At the end of a robot arm, this piece joins the last joint to the customer's tool: 5 kg with its centre 100 mm ahead, and torque peaks of 28 Nm. The joint's flange is 75 mm across, with a spigot of 56 x 4.3 mm, eight M3 screws on a 64 mm circle (every 36° except at 0° and 180°) and a notch for a radial M3 set screw at 180°; the tool face, to ISO 9409-1-50-4-M6, lies 31 mm from that joint face. Between them sits a round circuit board of 52 mm with three M3 fixings, at (0, ±21) and (-14, 4) mm, 13.1 mm high with its washers and post, while the joint's parts reach 2.5 mm in; an eight-pin M8 panel socket with a 10 mm collar faces sideways at 0°. IP54, 3,000 a year.

The standard fixes the tool side: a 63 mm spigot, a 31.5 mm recess, four M6 threads and a 6 mm dowel hole on a 50 mm circle. All of it is round and coaxial, so the flange is turned from 6061-T6, then milled.

One 56 mm bore serves as both the joint's socket and the board's room. It is 16.5 mm deep: 13.1 mm for the board's stack and 2.5 mm for the joint's parts, with 0.9 mm to spare. The 9.5 mm wall round it holds the M3 threads.

Between room and recess 8.3 mm of metal remains. The M6 threads are 8.5 mm deep, 1.4 times their diameter, as suits aluminium, and their drilled ends stop 3 mm short of the room, which keeps it sealed.

For the socket, a 15 mm square pocket gives a flat seat 34 mm from the axis, with 6 mm of wall behind it for the M8 x 1 thread.

The model, in build123d:

```python
"""Tool flange. Tool face to ISO 9409-1-50-4-M6."""

import math
from types import SimpleNamespace
from build123d import *

SHOULDER_HEIGHT, UPPER_ARM, FOREARM, WRIST_SIDE, TOOL_REACH = 89.2, 425, 392.25, 109.15, 82.3
POSE = {"base": -12, "shoulder": -169, "elbow": -110, "wrist 1": -83, "wrist 2": -103, "wrist 3": 90}
RATIO, EFFICIENCY = 101, 0.83  # a 100:1 gear whose flexspline is held and whose circular spline turns
PITCH = {2: 0.4, 2.5: 0.45, 3: 0.5, 4: 0.7, 6: 1, 8: 1.25, 10: 1.5}
LARGE = SimpleNamespace(
    name="Large", r=58, out=69.2, port=66.65, top=68, rim_z=42, slant=16.5, sweep=60, flange_rim=4,
    post_r=49.5, post_angles=(45, 135, 225, 315), cap_seat=60, cap_ribs=(),
    # Cap sections: x and z at the back, x and z on the port's side, half the width
    cap_rows=((-57.2, 40, 57.2, 62.6, 57.2), (-56.2, 53, 56, 64.3, 56.1), (-54.5, 62, 54.2, 65.8, 54.4), (-51.5, 66.4, 51.5, 67, 51.5), (-46, 68, 46, 68, 46)),
    screw=4, bolt_r=51, bolt_pitch=30, locator_back=4, locator_sink=3, locator_seat=6,
    wall=4, port_r=46, spigot=6.5, spigot_wall=3, hub_r=42.5, hub=7, keyhole=8.6, twist=8, flange_screw=12, slide_ring=(55.3, 56.3),
    gear_size=25, gear_r=55, ring=12, roller_from=22.5, gear_end=41, brim=3.3, teeth_r=32, gear_screws=12, gear_screw=25,
    ring_bolt_r=38.5, ring_screws=16, ring_screw=25, brim_oring=90, ring_oring=67, cord=1.5,
    shaft_r=12.5, shaft_bore=19, flats=22.4, cam_flats=22.5, tube_r=9, seal=(32, 4), land_r=11, end_seal=(28, 4),
    bearing=("6805", 37, 7, 28.8), clamp_screw=8, clip=(1.2, 22.9), clip_lug=4.4, clip_room=34,
    stator_r=42.5, stator=34, rotor_r=24, deck=22, carrier_bolt_r=48.5, carrier_screw=14, flat_x=44, lead_r=35, lead_angle=-25, lead_pitch=2.1, notch=(31.5, 45, 14),
    star_r=28, lobe_root=7.5, disc_spring=(0.8, 0.75), spring_set=0.34, wave_washer=(4, 0.4), bush_rise=8, grommet_bore=2.5,
    board_r=53.4, sockets={"J1": (-46, -1), "J2": (17.5, -3), "J3": (12, -20), "J4": (-24, 9), "J5": (33, 7)},
    torque_constant=0.12, amps=12, peak_amps=15, gear_torque=(140, 204, 369), peak=150, lead_wire="AWG16 PTFE", lead_length=46)
SMALL = SimpleNamespace(
    name="Small", r=37.5, out=51.3, port=43.35, top=55, rim_z=24.8, slant=22, sweep=43, flange_rim=3,
    post_r=29, post_angles=(60, 180, 300), cap_seat=49.6, cap_ribs=(155, 180, 205),
    cap_rows=((-36.7, 25, 36.8, 45, 36.9), (-35.8, 38.5, 35.6, 48.3, 36.1), (-34.4, 48.5, 33.6, 51.3, 34.6), (-31.4, 53.2, 30.4, 53.6, 31.5), (-26, 55, 25, 55, 26)),
    screw=3, bolt_r=32, bolt_pitch=36, locator_back=2.7, locator_sink=0.3, locator_seat=3.5,
    wall=3.5, port_r=28, spigot=4.3, spigot_wall=2.5, hub_r=25.5, hub=6, keyhole=6.8, twist=10, flange_screw=8, slide_ring=(35.4, 36.2),
    gear_size=14, gear_r=35, ring=6, roller_from=15.5, gear_end=30.5, brim=2.4, teeth_r=17.5, gear_screws=8, gear_screw=20,
    ring_bolt_r=22, ring_screws=8, ring_screw=16, brim_oring=55, ring_oring=36.5, cord=1,
    shaft_r=8.5, shaft_bore=13, flats=14.6, cam_flats=15.4, tube_r=6, seal=(23, 3), land_r=7.5, end_seal=(21, 3),
    bearing=("6803", 26, 5, 19.9), clamp_screw=6, clip=(1, 15.2), clip_lug=3.7, clip_room=24.6,
    stator_r=25, stator=20, rotor_r=14, deck=12, carrier_bolt_r=29, carrier_screw=12, flat_x=26, lead_r=22, lead_angle=-40, lead_pitch=1.3, notch=(19.7, 30, 9),
    star_r=19, lobe_root=5, disc_spring=(0.5, 0.55), spring_set=0.2, wave_washer=(3, 0.3), bush_rise=6, grommet_bore=1.7,
    board_r=33, sockets={"J1": (-18.5, -1), "J2": (15, -4), "J3": (14, -14.5), "J4": (-18.5, 7.5), "J5": (15, 5.5)},
    torque_constant=0.075, amps=2.5, peak_amps=5, gear_torque=(14, 36, 70), peak=28, lead_wire="AWG22 PTFE", lead_length=60)
SEAL_GAP = 5
CARRIER = 6.5
CARRIER_LIP = 1.5
PRELOAD_GAP = 1
SHAFT_END_GAP = 0.5
TUBE_STEP = 0.3
STAR = 1.2
WASHER = 0.5
PIN_HOLE_DEPTH = 5
BOARD = 1.6
LOWER_POST = 16
UPPER_POST = 11
DISC = 0.8
DISC_GAP = 2.2
LINE_PITCH = 0.1074
MAGNET_RING = 1
RING_READER = (4, 4, 1.2)
RING_GAP = 0.4
DISC_READER = (4, 5.1, 3.2)
for j in (LARGE, SMALL):
    j.rated = min(int(j.torque_constant * j.amps * RATIO * EFFICIENCY), j.gear_torque[0])
    j.end = -j.out + j.flange_rim + SEAL_GAP
    j.shoulder = -j.out + j.gear_end
    j.flange_angles = [a for a in range(0, 360, j.bolt_pitch) if a % 180]
    j.flange_thread = j.flange_screw - j.flange_rim + 2 * PITCH[j.screw]
    j.gear_thread = j.gear_screw - j.gear_end + j.roller_from + 2 * PITCH[j.screw]
    j.carrier_thread = j.carrier_screw - CARRIER + 2 * PITCH[j.screw]
    j.bearing_r, j.bearing_width, j.lip_r = j.bearing[1] / 2, j.bearing[2], j.seal[0] / 2 - 1
    j.front_seat = j.shoulder + j.seal[1] + 1.3
    j.front_bearing, j.hub_top = j.front_seat + PRELOAD_GAP, j.front_seat + j.bearing_width
    j.stator_z = j.deck - 2.5 - j.stator
    j.rotor_z, j.rotor = j.stator_z + 3, j.stator - 6
    j.carrier_top, j.carrier_r = j.deck + CARRIER, j.r - j.wall - 1
    j.rear_bearing = j.carrier_top - CARRIER_LIP - j.bearing_width
    j.abutment_r, j.clamp_bolt_r, j.clamp_r = j.bearing_r - 1.3, j.bearing_r + 3.3, j.bearing_r + 5.6
    j.neck_r, j.rotor_seat_r = j.shaft_r - 0.5, j.shaft_r + 1.25
    j.cam_z = -j.out + j.hub + 5
    j.star_z = j.carrier_top + 1.3
    j.clip_z, j.nut_z = j.cam_z - j.clip[0], j.star_z + STAR + WASHER + sum(j.disc_spring) - j.spring_set
    j.board_z = j.carrier_top + LOWER_POST
    j.board_top, j.board_flat = j.board_z + BOARD, j.flat_x - 3
    j.seal_floor, j.land_top = j.hub - j.end_seal[1], j.cam_z - 2.9
    j.shaft_end, j.shaft_top = j.seal_floor + SHAFT_END_GAP - j.out, j.board_z - DISC_READER[2] - DISC_GAP - DISC
    j.hub_seat_r, j.key_z, j.thread_z = j.neck_r - 0.5, j.star_z - 2 * WASHER, j.star_z + STAR + WASHER
    j.journal_r, j.bush_r, j.bush_top = j.tube_r - TUBE_STEP, j.tube_r + 0.6, j.board_top + j.bush_rise
    j.magnet_r, j.magnet_z = j.tube_r + 4.5, j.board_z - RING_READER[2] - RING_GAP - MAGNET_RING
    j.ring_reader_r, j.disc_reader_r = j.magnet_r - 0.5, j.magnet_r + 4
    j.magnet_bore, j.lines = 2 * j.tube_r + 2, round(2 * math.pi * j.disc_reader_r / LINE_PITCH)
    j.pin_r, j.pin_z = j.star_r + 1.7, j.carrier_top - PIN_HOLE_DEPTH
    j.post_top = j.board_top + UPPER_POST
FOOT_HEIGHT = SHOULDER_HEIGHT - LARGE.out
FOOT_CLOCK = 45
ELBOW_SIDE = LARGE.out + LARGE.port + SMALL.out + SMALL.port - WRIST_SIDE
ADAPTER_FACE = ELBOW_SIDE - LARGE.out
TOOL_HEIGHT, TOOL_SPIGOT_R, TOOL_SPIGOT, TOOL_RECESS_R, TOOL_RECESS, TOOL_BOLT_R, TOOL_THREAD, TOOL_MOUTH = TOOL_REACH - SMALL.out, 31.5, 6.5, 15.75, 6.2, 25, 8.5, 0.3
TOOL_ROOM = 16.5
TOOL_POST_R = 21
TOOL_POST_ANGLES = (90, 270)
TOOL_POST_THREAD = 5
TOOL_TIE_POST = (-14, 4)
SOCKET_Z = -10.5
SOCKET_SEAT = 34
SOCKET_POCKET = 15
AXIS_HEIGHT = 790
ON_BASE = (Align.CENTER, Align.CENTER, Align.MIN)
HANGING = (Align.CENTER, Align.CENTER, Align.MAX)


def frame(origin, x, z):
    return Location(Plane(origin, x, z))


def spin(angle):
    return Rot(0, 0, angle)


def up(z):
    return Pos(0, 0, z)


def circle_of(r, angles, z=0):
    return [spin(a) * Pos(r, 0, z) for a in angles]


def evenly(count):
    return [(k + 0.5) * 360 / count for k in range(count)]


def port_face(j):
    return frame((j.port, 0, 0), (0, 0, 1), (1, 0, 0))


def locator_face(j):
    return frame((j.r - j.locator_sink, 0, -j.locator_back), (0, 1, 0), (1, 0, 0))


FLIP = Rot(180, 0, 0)
FOOT_AT = frame((0, 0, AXIS_HEIGHT), (0, -1, 0), (1, 0, 0))
BASE_AT = FOOT_AT * up(SHOULDER_HEIGHT) * spin(POSE["base"])
SHOULDER_AT = BASE_AT * frame((LARGE.port + LARGE.out, 0, 0), (0, -1, 0), (1, 0, 0)) * spin(POSE["shoulder"])
ELBOW_AT = SHOULDER_AT * Pos(UPPER_ARM, 0, 0) * spin(180)
ADAPTER_AT = SHOULDER_AT * Pos(UPPER_ARM, 0, -ELBOW_SIDE) * spin(POSE["elbow"])
WRIST_1_AT = ADAPTER_AT * frame((FOREARM, 0, 0), (-1, 0, 0), (0, 0, -1))
WRIST_2_AT = WRIST_1_AT * up(-SMALL.out) * spin(-90 - POSE["wrist 1"]) * port_face(SMALL).inverse()
WRIST_3_AT = WRIST_2_AT * up(-SMALL.out) * spin(-POSE["wrist 2"]) * port_face(SMALL).inverse()
TOOL_AT = WRIST_3_AT * up(-SMALL.out) * spin(180 - POSE["wrist 3"])
LARGE.housings, SMALL.housings = [BASE_AT, SHOULDER_AT, ELBOW_AT], [WRIST_1_AT, WRIST_2_AT, WRIST_3_AT]
LARGE.outputs = [FOOT_AT * up(FOOT_HEIGHT) * spin(FOOT_CLOCK), BASE_AT * port_face(LARGE), ADAPTER_AT * up(ADAPTER_FACE) * spin(180)]
SMALL.outputs = [WRIST_2_AT * port_face(SMALL), WRIST_3_AT * port_face(SMALL), TOOL_AT * spin(180)]
SOCKET_FACE = frame((SOCKET_SEAT, 0, SOCKET_Z), (0, 1, 0), (1, 0, 0))


def half_section(*corners):
    """A sketch through corners (radius, z). A third number breaks the corner: a chamfer, or a radius if it is negative."""
    with BuildSketch(Plane.XZ) as sketch:
        with BuildLine():
            Polyline([c[:2] for c in corners], close=True)
        make_face()
        for r, z, size in (c for c in corners if len(c) == 3):
            corner = sketch.vertices().sort_by_distance((r, z))[0]
            if size > 0:
                chamfer(corner, size)
            else:
                fillet(corner, -size)
    return sketch.sketch


def tapped_hole(d, depth):
    """A blind thread downward from each current location, drilled three pitches deeper."""
    Cylinder(d / 2, depth, align=HANGING, mode=Mode.SUBTRACT)
    Cylinder((d - PITCH[d]) / 2, depth + 3 * PITCH[d], align=HANGING, mode=Mode.SUBTRACT)


def cut_port(j, place):
    """The socket that a flange is screwed to: pilot bore with lead-in, tapped holes and the locating screw."""
    with Locations(place):
        Cylinder(j.port_r, j.spigot + 1, align=HANGING, mode=Mode.SUBTRACT)
        Cone(j.port_r, j.port_r + 0.5, 0.5, align=HANGING, mode=Mode.SUBTRACT)
        with Locations(circle_of(j.bolt_r, j.flange_angles)):
            tapped_hole(j.screw, j.flange_thread)
        with Locations(locator_face(j)):
            Cylinder(j.locator_seat / 2, j.locator_sink + 3, align=ON_BASE, mode=Mode.SUBTRACT)
            Cylinder(1.5, j.r - j.port_r - j.locator_sink + 1, align=HANGING, mode=Mode.SUBTRACT)


def tool_board_holes(z=0):
    return [*circle_of(TOOL_POST_R, TOOL_POST_ANGLES, z), Pos(*TOOL_TIE_POST, z)]


SMALL.pins = {"+48V": (1,), "GND": (2,), "BUS_A": (1,), "BUS_B": (2,)}
LARGE.pins = SMALL.pins | {"+48V": (1, 2), "GND": (3, 4)}
LARGE.wire, SMALL.wire = "AWG22 PTFE flex", "AWG26 PTFE flex"
LARGE.tails, SMALL.tails, TOOL_TAILS = {"J1": 38, "J2": 22, "J4": 40, "J5": 38}, {"J1": 27, "J2": 36, "J4": 29, "J5": 38}, {"J1": 23, "J4": 23}

j, step = SMALL, TOOL_SPIGOT - TOOL_HEIGHT
with BuildPart() as flange:
    revolve(half_section((0, -TOOL_ROOM), (j.port_r, -TOOL_ROOM, -0.5), (j.port_r, 0), (j.r, 0, 0.3), (j.r, step, 1.5), (TOOL_SPIGOT_R, step, -0.5), (TOOL_SPIGOT_R, -TOOL_HEIGHT, 0.6),
                         (TOOL_RECESS_R, -TOOL_HEIGHT, 0.5), (TOOL_RECESS_R, TOOL_RECESS - TOOL_HEIGHT), (0, TOOL_RECESS - TOOL_HEIGHT)), Axis.Z)
    cut_port(j, spin(180))
    with Locations([place * FLIP for place in circle_of(TOOL_BOLT_R, evenly(4), -TOOL_HEIGHT)]):
        tapped_hole(6, TOOL_THREAD)
    with Locations(tool_board_holes(-TOOL_ROOM)):
        tapped_hole(3, TOOL_POST_THREAD)
    with Locations((TOOL_BOLT_R, 0, -TOOL_HEIGHT)):
        Cylinder(3, TOOL_RECESS, align=ON_BASE, mode=Mode.SUBTRACT)
    with Locations(circle_of(TOOL_BOLT_R, [0, *evenly(4)], -TOOL_HEIGHT)):
        Cone(3 + TOOL_MOUTH, 3, TOOL_MOUTH, align=ON_BASE, mode=Mode.SUBTRACT)
    with BuildSketch(Plane(SOCKET_FACE)):
        RectangleRounded(SOCKET_POCKET, SOCKET_POCKET, 2.5)
    extrude(amount=5, mode=Mode.SUBTRACT)
    with Locations(SOCKET_FACE):
        Cylinder(4, 10, align=HANGING, mode=Mode.SUBTRACT)  # M8 x 1

result = flange.part
```
